Five toothed-belt pulleys in a robot arm are open at their outer end. One common part must keep the belt on and hold the pulley on its shaft.

- Pulleys have 24, 30 or 34 teeth of 5 mm pitch. The back of the belt runs at 40.5, 50.0 or 56.4 mm diameter.
- Shafts are 14 or 19 mm and end 0.5 mm inside the pulley's face, with an M5 thread.
- The button-head screw has a 9.5 mm head, 2.75 mm high, and is tightened to 4 N m, a pull of about 4 kN.
- The nearest cover is 6.8 mm from the pulley's face.
- Speeds reach 6,000 rpm.
- 1,500 a year, five in each arm.

One plain disc does both jobs: belt flange and washer. At 58 mm across it stands 0.8 mm above the back of the belt on the largest pulley, so it suits all five and the shop keeps one part.

The shaft ends short of the pulley, so the screw's pull bends the disc over the bore. That asks for a stiff disc, so it is S235 steel, 2.5 mm thick.

Disc and screw head together take 5.25 mm, which leaves 1.5 mm to the cover. The disc is laser-cut with a 5.5 mm hole, deburred to spare the belt's edge, and zinc-plated.

The part in build123d (millimetres):

```python
"""Pulley flange."""

import math
from build123d import *

DRAFT = 1
SLOT_PLAY, SLOT_FLOAT = 0.02, 1  # beside a close pilot a dowel enters a radial slot, this much wider and longer, so that the two don't fight
PITCH = {2.5: 0.45, 3: 0.5, 4: 0.7, 5: 0.8, 6: 1, 8: 1.25, 10: 1.5, 12: 1.75, 16: 2}
CLEAR = {2.5: 2.9, 3: 3.4, 4: 4.5, 5: 5.5, 6: 6.6, 8: 9, 10: 11, 12: 13.5, 16: 18}
UP = (0, 0, 1)
PULLEY_DISC, PULLEY_DISC_T = 58, 2.5  # the outer flange is also the washer by which the end screw clamps its pulley


def disc(d, x=0, y=0):
    return Face(Wire.make_circle(d / 2, Plane((x, y, 0))))


def raised(sketch, face, height, edge=0, draft=DRAFT, mode=Mode.ADD):
    """A sketch drawn up from a face with draft, its top edges rounded."""
    flat = sketch.faces()[0]
    flat = flat if flat.normal_at().Z > 0 else -flat
    solid = Solid.extrude_taper(flat, (0, 0, height), draft) if draft else Solid.extrude(flat, (0, 0, height))
    if edge:
        solid = solid.fillet(edge, solid.edges().group_by(Axis.Z)[-1])
    add(solid.moved(face.location), mode=mode)


def pitch_of(holes):
    return PITCH.get(holes.d, 1.5)


def slot_plan(holes):
    """A dowel's slot on its face: it points at the axis."""
    (x, y), = holes.spots
    with BuildSketch() as plan:
        with Locations((x, y)):
            SlotOverall(holes.d + SLOT_FLOAT, holes.d + SLOT_PLAY, rotation=math.degrees(math.atan2(y, x)))
    return plan.sketch


def drill(*patterns):
    """Threads are drawn at their major diameter; under a blind one the tap drill runs on for three pitches."""
    for holes in patterns:
        if holes.kind == "slot":
            raised(slot_plan(holes), holes.face.offset(-holes.depth), holes.depth, draft=0, mode=Mode.SUBTRACT)
            continue
        steps = [holes.sunk] if holes.sunk else []
        steps.append((holes.d, holes.depth))
        if holes.kind == "blind":
            steps.append((round(holes.d - pitch_of(holes), 1), holes.depth + 3 * pitch_of(holes)))
        for d, depth in steps:
            add([Solid.make_cylinder(d / 2, depth, Plane((x, y, -depth))).moved(holes.face.location) for x, y in holes.spots], mode=Mode.SUBTRACT)


def pierced(outline, *cuts):
    """An outline less its cut-outs; a cut-out is a sketch, or a diameter with its places."""
    with BuildSketch() as flat:
        add(outline)
        for cut in cuts:
            add([disc(cut[0], x, y) for x, y in cut[1]] if isinstance(cut, tuple) else cut, mode=Mode.SUBTRACT)
    return flat.sketch


def pulley_flange_flat():
    return pierced(disc(PULLEY_DISC), disc(CLEAR[5]))


def sheet_piece(flat, thickness, *patterns):
    with BuildPart() as plate:
        extrude(flat, thickness, dir=UP)
        drill(*patterns)
    return plate.part


result = sheet_piece(pulley_flange_flat(), PULLEY_DISC_T)
```
